Two of these shells, 40,000 a year, close face to face round the ring of a 0.66 kV current transformer and are never reopened. Measured from seam, base and centre line, the ring is a rounded square centred 73 mm up, 106.2 inside, 135 outside and 32.4 wide, with 1 mm for foam at each face. Packs from 100 x 30 to 50 x 80 mm pass through it; units stand at 150 mm centres.

The shell also holds:
- brass plates 12 x 32.7 x 1.52, 38.5 out, tops 144.2 up, against 1.2 Nm
- flap pins of 2.4 mm, 48.5 out and 152 up
- foot tongues 13.1 x 1.52, 10 deep, 60.5 out and 2.1 up
- square nuts 6.7 x 1.9 for M3 screws 10 out and 23.5 from the seam, each lifting with 250 N.

The shell must insulate, weld shut and carry the screws' pull. Polycarbonate does all three, and injection moulding forms the many seats in one shot. Lip and pegs stand on the right, rebate and sockets on the left, so two copies fit each other and one mould is enough.

The ring's 67.5 mm half-width, 0.7 of gap and a 1.8 wall make the case 140 wide. The window is stepped, 1 mm larger than each pack, and opens toward the face by 1 degree of draft.

Four gussets, 3 mm thick, form three nut pockets in a ledge. Each nut bears on its slotted shelf with 250 N over 28 mm², or 9 MPa. A groove crosses the face just under the ledge, so a band inside thickens the wall there by up to 1.7 mm, as far as the ring allows. Knees do the same at the upper corners of the widest step. A slide forms the screw holes.

The part in build123d (millimetres):

```python
"""Case half, drawn with y up from the base, z from the seam to its face and x from the centre line."""

from functools import cache
from math import radians, tan
from build123d import *

WIDTH, HEIGHT, HALF, HEAD = 140, 155, 19, 104
WALL = 1.8
DRAFT, FINE_DRAFT = 1, 0.5
CORNER, EDGE, BASE_EDGE, ROOT = 2.7, 1.5, 0.5, 0.5
PITCH, GROOVE, GROOVE_DEEP, GROOVE_ROUND = 18.25, 1.3, 0.6, 10.5
CENTRE, SHOULDER = 4 * PITCH, 6 * PITCH
NECK = SHOULDER + (WIDTH - HEAD) / 2
STEPS = (101, 31), (81, 51), (71, 61), (61, 71), (51, 81)  # CT window: bars 100 x 30 to 50 x 80
BORE, STEP_NOSE, STEP_ROOT, WINDOW_EDGE = 87, 1, 0.5, 0.5
BORDER_X, BORDER_FLAT, BORDER_GROOVE = 54, 22.5, 3
FIELD, FIELD_DEEP, HEAD_FIELD_Y, BASE_FIELD_Y = (13, 6), 0.4, 137, 10.5
RAIL_X, RAIL_MOUTH, RAIL_LAND, RAIL_WIDE, RAIL_DEEP = 21, 4, 0.9, 5.6, 2.4  # dovetails for a rail adapter
FOOT_X, FOOT_Y, FOOT_SLOT = 60.5, 2.1, (13.4, 1.8)
FOOT_DEEP = 10.5
LIP, LIP_LONG, LIP_PLAY = 0.85, 3, 0.1  # lapped seam
RIDGE, RIDGE_FLANK = 0.5, 30  # energy director, which melts away until the lip stands on the rebate's floor
POST_AT, PEG_D, PEG_BORE, PEG_LONG, SOCKET_D, PEG_TIGHT = 37.5, 5, 2.8, 5, 7.4, 0.08  # pegs lead the lip in, and fuse with it
RIB, RIB_FROM, RIB_LOW, RING_PLAY = 1.3, 4, 0.4, 0.5  # ribs cradle the ring and back the ledge
BACKING_T, BAND, BAND_SLOPE, KNEE = 1.7, (48, 18), 70, (26, 9)  # a band behind the groove under the ledge, a knee round each upper corner of the widest step
CHEEK, FLOOR, END_WALL_X, PANEL_X, NOTCH = 2.5, 146, 26.3, 28.3, 18
TERMINAL_X, TERMINAL_TOP = 38.5, 144.2
ENTRY, ENTRY_Y, FUNNEL, FUNNEL_DEEP = (10.3, 4.6), 146.5, (14, 6.2), 1.6
SEAL_HOLE, SEAL_X, SEAL_Y = 2.6, 31.7, 151.5
TIE_Y, TIE_WIDE, TIE_DEEP, TIE_BRIDGE = 142.7, 3, 3.6, (1, 8)  # groove for the sealing wire
TIE_WALL_X, TIE_WALL_Y = HEAD / 2 - TIE_DEEP - WALL, TIE_Y - TIE_WIDE / 2 - WALL
SHELF, SLIP, PASSAGE, SLOT_PLAY, LEAD_IN, LEAD_ANGLE = 1.5, 0.3, 8, 0.2, 0.5, 30  # seat of a terminal
CHANNEL, GUIDE_X, GUIDE_Y = 10.6, (32, 45.6), 150  # two walls guide the washers and hem the lead in; they also stop latch and flap
SEAT_PITCH, GUSSET, LEDGE_OUT, CLAMP_OUT = 10, 3, 9, 4.5
SEATS, BAY = (-SEAT_PITCH, 0, SEAT_PITCH), SEAT_PITCH - GUSSET
LEDGE_Y, NUT_Y, SHELF_Y, GUSSET_NOSE, GUSSET_TOP = 129.5, 134.4, 137, 138.5, 145.5
SCREW_HOLE, SCREW_THROAT, NUT_SLOT = 3.4, 2.6, 2.5  # the lower shelf's slot is narrowed to keep the screw in
PIN_X = 48.5
PIN_Y = 152
PIN_D = 2.4
PIN_PLAY = 0.15
PIN_SEAT = 1.6
THROAT = 1.4  # the notch over each pin is narrowed, so that a sealed flap can't be prised out
FLAP_T = 1.6
FLAP_TOP = 3.5
FLAP_LONG, FLAP_UNDER = PIN_X - PANEL_X - 2 * SLIP, PIN_Y + FLAP_TOP - FLAP_T
NAIL_LIP = 1
LATCH_X = NAIL_LIP - FLAP_LONG
CATCH_X, CATCH_Y, CATCH_LAND, CATCH_RAMP = PIN_X + LATCH_X - SLIP, 148.5, 0.3, 4.3
REST_X, REST_OUT, REST_T = (34, 45.5), 1.6, 1.5
CORE_FLAT, CORE_R, CORE_BUILD, CORE_WIDE = 21, 47.7, 4.2, 20
CAP, CAP_ROUND, TAPE = 1.1, 0.8, 0.2
BUILD = 4.7  # five crossing layers of 0.88 over the enamel, film between them, and their bow
LAYERS = 0, TAPE, TAPE + BUILD, 2 * TAPE + BUILD  # over the capped core: bare, taped, wound, wrapped
CORE_MID = CORE_FLAT / 2 + CORE_R + CORE_BUILD / 2
PLATE, PLATE_T, PLATE_CORNER = (12, 2 * (HALF - CHEEK) - SLIP), 1.52, 0.8
TAG = (21, 5.5)
SLOT_TOP, SLOT_FLOOR, SLOT_HALF = TERMINAL_TOP + SLOT_PLAY, TERMINAL_TOP - PLATE_T - SLOT_PLAY, PLATE[0] / 2 + SLOT_PLAY


def drafted(sketch, start, end, angle=DRAFT):
    """The sketch's faces, run from z = start to z = end and narrowing on the way."""
    neutral = Plane((0, 0, start), z_dir=(0, 0, end - start))
    prisms = [Solid.extrude(Pos(Z=start) * face, (0, 0, end - start)) for face in sketch.faces()]
    return [p.draft(p.faces().sort_by(Axis.Z)[1:-1], neutral, angle) for p in prisms]


def patch(x0, x1, y0, y1, mode=Mode.ADD):
    """A rectangle between its edges, in the open sketch."""
    Polygon((x0, y0), (x1, y0), (x1, y1), (x0, y1), align=None, mode=mode)


def sides(x, y):
    return Locations((x, y), (-x, y))


def outline(inset=0):
    with BuildSketch() as s:
        Polygon((0, 0), (WIDTH / 2, 0), (WIDTH / 2, SHOULDER), (HEAD / 2, NECK), (HEAD / 2, HEIGHT), (0, HEIGHT), align=None)
        mirror(about=Plane.YZ)
        fillet([v for v in s.vertices() if v.Y > 1 and abs(v.Y - NECK) > 1], CORNER)
        if inset:
            offset(amount=-inset, kind=Kind.INTERSECTION)
    return s.sketch


def window(grown=0):
    with BuildSketch() as s:
        Circle(BORE / 2 + grown)
        Rectangle(STEPS[-1][0], 2 * BORE, mode=Mode.INTERSECT)
        for wide, high in STEPS:
            RectangleRounded(wide + 2 * grown, high + 2 * grown, STEP_ROOT + grown)
        if not grown:
            noses = [(a[0], b[1]) for a, b in zip(STEPS[1:], STEPS)]
            fillet([v for v in s.vertices() if (round(2 * abs(v.X), 3), round(2 * abs(v.Y), 3)) in noses], STEP_NOSE)
    return Pos(0, CENTRE) * s.sketch


def seam(inset):
    """What lies further in than inset from the outside, along the lapped stretches of the seam."""
    with BuildSketch() as s:
        add(outline(inset))
        add(window(inset), mode=Mode.SUBTRACT)
        with sides(RAIL_X, 0):
            Rectangle(RAIL_WIDE + 2 * (WALL + inset), 2 * (RAIL_DEEP + WALL + inset), mode=Mode.SUBTRACT)
        with BuildSketch(mode=Mode.SUBTRACT):  # the lap turns up between each terminal and the sealing wire
            patch(END_WALL_X - WALL - inset, TIE_WALL_X - WALL + LIP + inset, TIE_WALL_Y - inset, HEIGHT)
            patch(END_WALL_X, HEAD / 2, FLOOR - inset, HEIGHT)
            patch(TIE_WALL_X + WALL - inset, HEAD / 2, TIE_WALL_Y + WALL - inset, HEIGHT)
            mirror(about=Plane.YZ)
    return s.sketch


def ring_plan(grown):
    """The core seen along the bar, grown inside and out."""
    with BuildSketch() as s:
        for radius, mode in (CORE_R + CORE_BUILD + grown, Mode.ADD), (CORE_R - grown, Mode.SUBTRACT):
            RectangleRounded(CORE_FLAT + 2 * radius, CORE_FLAT + 2 * radius, radius, mode=mode)
    return s.sketch


def posts(side, d):
    """Two circles between the window and the ring's corners: pegs on the right, sockets on the left."""
    with BuildSketch() as s:
        with Locations((side * POST_AT, CENTRE + POST_AT), (side * POST_AT, CENTRE - POST_AT)):
            Circle(d / 2)
    return s.sketch


def ledge():
    """Four gussets with three seats between them, each for a nut and its screw."""
    wide, nose = 3 * SEAT_PITCH + GUSSET, HALF + LEDGE_OUT
    with BuildPart() as p:
        with BuildSketch(mode=Mode.PRIVATE) as block:
            patch(-wide / 2, wide / 2, LEDGE_Y, GUSSET_TOP)
        add(drafted(block.sketch, HALF, nose))
        split(bisect_by=Plane((0, GUSSET_TOP - 0.2, HALF), z_dir=(0, -LEDGE_OUT, GUSSET_NOSE - GUSSET_TOP)))
        # Each bay runs back to the face; the pocket under it ends where it stops the nut in line with the screw
        for bottom, top, deep in (SHELF_Y, HEIGHT, CLAMP_OUT), (NUT_Y - NUT_SLOT, NUT_Y, BAY / 2):
            with BuildSketch(mode=Mode.PRIVATE) as bays:
                with Locations(*[(x, 0) for x in SEATS]):
                    patch(-BAY / 2, BAY / 2, bottom, top)
            add(drafted(bays.sketch, HALF + CLAMP_OUT, HALF + CLAMP_OUT - deep, FINE_DRAFT), mode=Mode.SUBTRACT)
            add(drafted(bays.sketch, HALF + CLAMP_OUT, nose, -FINE_DRAFT), mode=Mode.SUBTRACT)
        for bottom, top, slot in (NUT_Y - 1, SHELF_Y + 1, SCREW_HOLE), (LEDGE_Y - 1, NUT_Y - 1, SCREW_THROAT):
            with BuildSketch(Plane.XZ.offset(-top)):
                with Locations(*[(x, HALF + CLAMP_OUT) for x in SEATS]):
                    Trapezoid(slot, LEDGE_OUT, 90 + FINE_DRAFT, align=(Align.CENTER, Align.MIN))
            extrude(amount=top - bottom, mode=Mode.SUBTRACT)
    return p.part


def clamp_holes(top):
    """The three screw holes of the ledge, up to y = top."""
    with BuildPart() as p:
        with BuildSketch(Plane.XZ.offset(-top)):
            with Locations(*[(x, HALF + CLAMP_OUT) for x in SEATS]):
                Circle(SCREW_HOLE / 2)
        extrude(amount=top - LEDGE_Y + 0.5)
    return p.part


@cache
def case_outside():
    """A half as a solid block, with all that is formed from the side of its face."""
    lean = HALF * tan(radians(DRAFT))
    with BuildPart() as p:
        add(drafted(outline(), 0, HALF))
        fillet([e for e in p.faces().sort_by(Axis.Z)[-1].edges() if e.center().Y > 1], EDGE)
        fillet([e for e in p.faces().sort_by(Axis.Y)[0].edges() if e.center().Z > 1], BASE_EDGE)
        add(drafted(window(), 0, HALF, -DRAFT), mode=Mode.SUBTRACT)
        fillet(p.faces().sort_by(Axis.Z)[-1].inner_wires()[0].edges(), WINDOW_EDGE)

        # Grooves across the face and round its edges, and the border of the window
        levels = [k * PITCH for k in range(1, 8)]
        with BuildSketch(mode=Mode.PRIVATE) as returns:
            for y in levels:
                x = min(WIDTH / 2, HEAD / 2 + max(0, NECK - y - GROOVE / 2)) - lean - GROOVE_DEEP
                patch(x, x + 4, y - GROOVE / 2, y + GROOVE / 2)
            mirror(about=Plane.YZ)
        add(drafted(returns.sketch, HALF - GROOVE_DEEP, HALF - GROOVE_ROUND), mode=Mode.SUBTRACT)
        high = 3 * PITCH - GROOVE / 2
        with BuildSketch(Plane.XY.offset(HALF)):
            with Locations(*[(0, y) for y in levels]):
                Rectangle(WIDTH, GROOVE)
            with Locations((0, CENTRE)):
                for grown, mode in (BORDER_GROOVE, Mode.ADD), (0, Mode.SUBTRACT):
                    x, flat = BORDER_X + grown, BORDER_FLAT + grown * tan(radians(22.5))
                    quarter = [(x, flat), (x + flat - high, high)]
                    half = quarter + [(-u, v) for u, v in quarter[::-1]]
                    Polygon(*half, *[(-u, -v) for u, v in half], align=None, mode=mode)
        extrude(amount=-GROOVE_DEEP, mode=Mode.SUBTRACT)
        with BuildSketch(Plane.XY.offset(HALF)):
            with Locations((TERMINAL_X, HEAD_FIELD_Y), (-TERMINAL_X, HEAD_FIELD_Y), (0, BASE_FIELD_Y)):
                RectangleRounded(*FIELD, 1)
        extrude(amount=-FIELD_DEEP, mode=Mode.SUBTRACT)

        # Flared wire entries, sealing holes, and the grooves that pass under a bridge at the seam
        for x in TERMINAL_X, -TERMINAL_X:
            for size, deep in (FUNNEL, 0), (ENTRY, FUNNEL_DEEP):
                with BuildSketch(Plane((x, ENTRY_Y, HALF - deep))):
                    Rectangle(*size)
            loft(mode=Mode.SUBTRACT)
        with BuildSketch(mode=Mode.PRIVATE) as entries:
            with sides(TERMINAL_X, ENTRY_Y):
                Rectangle(*ENTRY)
        add(drafted(entries.sketch, HALF - FUNNEL_DEEP, HALF - CHEEK), mode=Mode.SUBTRACT)
        with BuildSketch(mode=Mode.PRIVATE) as holes:
            with sides(SEAL_X, SEAL_Y):
                Rectangle(SEAL_HOLE, SEAL_HOLE)
        add(drafted(holes.sketch, HALF, HALF - CHEEK), mode=Mode.SUBTRACT)
        with BuildSketch(mode=Mode.PRIVATE) as tie:
            with sides(HEAD / 2, TIE_Y):
                RectangleRounded(2 * TIE_DEEP, TIE_WIDE, 1.2)
        add(drafted(tie.sketch, HALF, TIE_BRIDGE[1] / 2, FINE_DRAFT), mode=Mode.SUBTRACT)
        with BuildSketch(mode=Mode.PRIVATE) as eye:
            with sides(HEAD / 2 - (TIE_DEEP + TIE_BRIDGE[0]) / 2, TIE_Y):
                Circle((TIE_DEEP - TIE_BRIDGE[0]) / 2 - SLIP)
        add(drafted(eye.sketch, TIE_BRIDGE[1] / 2, 0), mode=Mode.SUBTRACT)

        # Base: slots for the feet, dovetails for the rail adapter
        with BuildSketch(Plane.YZ.offset(FOOT_X), Plane.YZ.offset(-FOOT_X)):
            with Locations((FOOT_Y, HALF)):
                Trapezoid(FOOT_SLOT[1], FOOT_DEEP, 90 - FINE_DRAFT, rotation=180, align=(Align.CENTER, Align.MIN))
        extrude(amount=FOOT_SLOT[0] / 2, both=True, mode=Mode.SUBTRACT)
        with BuildSketch(mode=Mode.PRIVATE) as rail:
            with sides(RAIL_X, 0):
                half = [(RAIL_MOUTH / 2, -1), (RAIL_MOUTH / 2, RAIL_LAND), (RAIL_WIDE / 2, RAIL_DEEP)]
                Polygon(*half, *[(-x, y) for x, y in half[::-1]], align=None)
        add(drafted(rail.sketch, HALF, 0, FINE_DRAFT), mode=Mode.SUBTRACT)
        add(ledge())
    return p.part


def ring_room():
    """The section of the room for the ring at the seam, window included."""
    with BuildSketch(mode=Mode.PRIVATE) as head:
        patch(END_WALL_X - WALL, HEAD / 2, SLOT_TOP, HEIGHT)
        patch(TERMINAL_X - SLOT_HALF - WALL, HEAD / 2, SLOT_FLOOR - SHELF, SLOT_TOP)
        patch(TIE_WALL_X, HEAD / 2, TIE_WALL_Y, SLOT_TOP)
        mirror(about=Plane.YZ)
    with BuildSketch() as s:
        add(outline(WALL))
        add(head.sketch, mode=Mode.SUBTRACT)
        with sides(RAIL_X, 0):
            RectangleRounded(RAIL_WIDE + 2 * SHELF, 2 * (RAIL_DEEP + SHELF), 1.5, mode=Mode.SUBTRACT)
    return s.sketch


def terminal_room():
    """The right-hand chamber, open to the top and the end, with the terminal's slot and the flap's catch."""
    beyond = 3
    with BuildPart() as p:
        with BuildSketch(mode=Mode.PRIVATE) as room:
            patch(END_WALL_X, HEAD / 2 + beyond, FLOOR, HEIGHT + beyond)
            patch(*GUIDE_X, FLOOR, GUIDE_Y, Mode.SUBTRACT)
            patch(TERMINAL_X - CHANNEL / 2, TERMINAL_X + CHANNEL / 2, SLOT_TOP, GUIDE_Y)
            patch(TERMINAL_X - SLOT_HALF, TERMINAL_X + SLOT_HALF, SLOT_FLOOR, SLOT_TOP)
            patch(TERMINAL_X - PASSAGE / 2, TERMINAL_X + PASSAGE / 2, SLOT_FLOOR - beyond, SLOT_FLOOR)
            patch(END_WALL_X, PANEL_X, HEIGHT - WALL, HEIGHT + beyond, Mode.SUBTRACT)
            Polygon((END_WALL_X, CATCH_Y), (CATCH_X, CATCH_Y), (CATCH_X, CATCH_Y + CATCH_LAND), (END_WALL_X, CATCH_Y + CATCH_RAMP),
                    align=None, mode=Mode.SUBTRACT)
        add(drafted(room.sketch, 0, HALF - CHEEK, FINE_DRAFT))
        with BuildSketch(mode=Mode.PRIVATE) as mouth:
            patch(TERMINAL_X - SLOT_HALF - LEAD_IN, TERMINAL_X + SLOT_HALF + LEAD_IN, SLOT_FLOOR - LEAD_IN, SLOT_TOP + LEAD_IN)
        add(drafted(mouth.sketch, 0, 2 * LEAD_IN, LEAD_ANGLE))
        with BuildSketch(mode=Mode.PRIVATE) as notch:
            patch(END_WALL_X, PANEL_X + 1, HEIGHT - WALL - 1, HEIGHT + beyond)
        add(drafted(notch.sketch, 0, NOTCH / 2, FINE_DRAFT))
        with BuildSketch(mode=Mode.PRIVATE) as tag_room:
            patch(PANEL_X, TERMINAL_X, SLOT_FLOOR - beyond, SLOT_TOP)
        add(drafted(tag_room.sketch, 0, TAG[1] / 2 + PLATE_CORNER + SLIP, FINE_DRAFT))
        # On the cheek: the rib that the flap lands on, and the seat of its pin
        with BuildSketch(Plane.XY.offset(HALF - CHEEK)):
            patch(*REST_X, FLAP_UNDER - REST_T, FLAP_UNDER)
        extrude(amount=-REST_OUT, mode=Mode.SUBTRACT)
        with BuildSketch(Plane.XY.offset(HALF - CHEEK)):
            with Locations((PIN_X, PIN_Y)):
                Circle(PIN_D / 2 + PIN_PLAY)
                Rectangle(THROAT, 2 * beyond, align=(Align.CENTER, Align.MIN))
        extrude(amount=PIN_SEAT)
    return p.part


def cradle():
    """Two ribs from base to top, hollowed to the ring's section."""
    wide = CORE_BUILD + 2 * (LAYERS[-1] + RING_PLAY)
    with BuildPart() as p:
        with BuildSketch(mode=Mode.PRIVATE) as ribs:
            with sides(SEAT_PITCH, HEIGHT / 2):
                Rectangle(RIB, HEIGHT)
        add(drafted(ribs.sketch, HALF - WALL, RIB_FROM, FINE_DRAFT))
        with BuildSketch(Plane.YZ) as s:
            with Locations((CENTRE - CORE_MID, 0), (CENTRE + CORE_MID, 0)):
                Trapezoid(wide, HALF - WALL - RIB_LOW, 90 - FINE_DRAFT, align=(Align.CENTER, Align.MIN))
            fillet(s.vertices().group_by(Axis.Y)[-1], CAP_ROUND + LAYERS[-1])
        extrude(amount=WIDTH, both=True, mode=Mode.SUBTRACT)
    return p.part


def backing():
    """Thickens the face inside, where the clamp screws' pull passes from the ledge into the side limbs; it clears ring and pads."""
    floor, (wide, high) = HALF - WALL, STEPS[0]
    with BuildPart() as p:
        with BuildSketch(mode=Mode.PRIVATE) as band:
            with Locations((0, NECK)):
                Rectangle(*BAND)
        add(drafted(band.sketch, floor, floor - BACKING_T, BAND_SLOPE))
        with BuildSketch(mode=Mode.PRIVATE) as knees:
            with sides(wide / 2, CENTRE + high / 2):
                SlotOverall(*KNEE, rotation=90)
        add(drafted(knees.sketch, floor, floor - BACKING_T))
        add(Pos(0, CENTRE) * ring(LAYERS[-1] + RING_PLAY), mode=Mode.SUBTRACT)
    return p.part


@cache
def case_hollow():
    """All that is formed from the side of the seam."""
    with BuildPart() as p:
        add(drafted(ring_room(), 0, HALF - WALL))
        add(drafted(window(WALL), 0, HALF, -DRAFT), mode=Mode.SUBTRACT)
        fillet(p.faces().sort_by(Axis.Z)[-1].edges(), ROOT)
        with BuildSketch(mode=Mode.PRIVATE) as housings:
            with sides(FOOT_X + 1, FOOT_Y):
                RectangleRounded(FOOT_SLOT[0] + 2 * SHELF + 2, FOOT_SLOT[1] + 2 * SHELF, 1)
        add(drafted(housings.sketch, HALF, HALF - FOOT_DEEP - SHELF, FINE_DRAFT), mode=Mode.SUBTRACT)
        add(cradle(), mode=Mode.SUBTRACT)
        add(backing(), mode=Mode.SUBTRACT)
        for side, d, bore in (1, PEG_D, PEG_BORE), (-1, SOCKET_D, PEG_D - PEG_TIGHT):
            add(drafted(posts(side, d), 0, HALF, -FINE_DRAFT), mode=Mode.SUBTRACT)
            add(drafted(posts(side, bore), 0, HALF - WALL, FINE_DRAFT))
        chamber = terminal_room()
        add([chamber, chamber.mirror(Plane.YZ)])
        with BuildSketch():
            add(seam(WALL - LIP - LIP_PLAY))
            add(posts(-1, 2 * SOCKET_D - PEG_D), mode=Mode.SUBTRACT)
            patch(LIP_PLAY, WIDTH, 0, HEIGHT, Mode.SUBTRACT)
        extrude(amount=LIP_LONG)
    return p.part


def case_lip():
    """Lip and pegs on the right enter rebate and sockets on the left of the other half, so that both halves are alike."""
    with BuildPart() as p:
        add(drafted(posts(1, PEG_D), 0, -PEG_LONG, FINE_DRAFT))
        chamfer(p.edges().group_by(Axis.Z)[0], LEAD_IN)
        add(drafted(posts(1, PEG_BORE), 0, -PEG_LONG, -FINE_DRAFT), mode=Mode.SUBTRACT)
        with BuildSketch() as s:
            add(seam(WALL - LIP))
            add(ring_room() - window(WALL), mode=Mode.SUBTRACT)
            patch(-WIDTH, LIP_PLAY, 0, HEIGHT, Mode.SUBTRACT)
        extrude(amount=-LIP_LONG)
        add(drafted(s.sketch, -LIP_LONG, -LIP_LONG - RIDGE, RIDGE_FLANK))
    return p.part


@cache
def ring(grown):
    """The capped core with a layer so thick on it."""
    with BuildPart() as p:
        extrude(ring_plan(grown), CORE_WIDE / 2 + CAP + grown, both=True)
        rims = p.edges().group_by(Axis.Z)
        fillet(rims[0] + rims[-1], CAP_ROUND + grown)
    return p.part


with BuildPart() as p:
    add(case_outside())
    add(case_hollow(), mode=Mode.SUBTRACT)
    add(case_lip())
    add(clamp_holes(SHELF_Y + 1), mode=Mode.SUBTRACT)

result = p.part
```
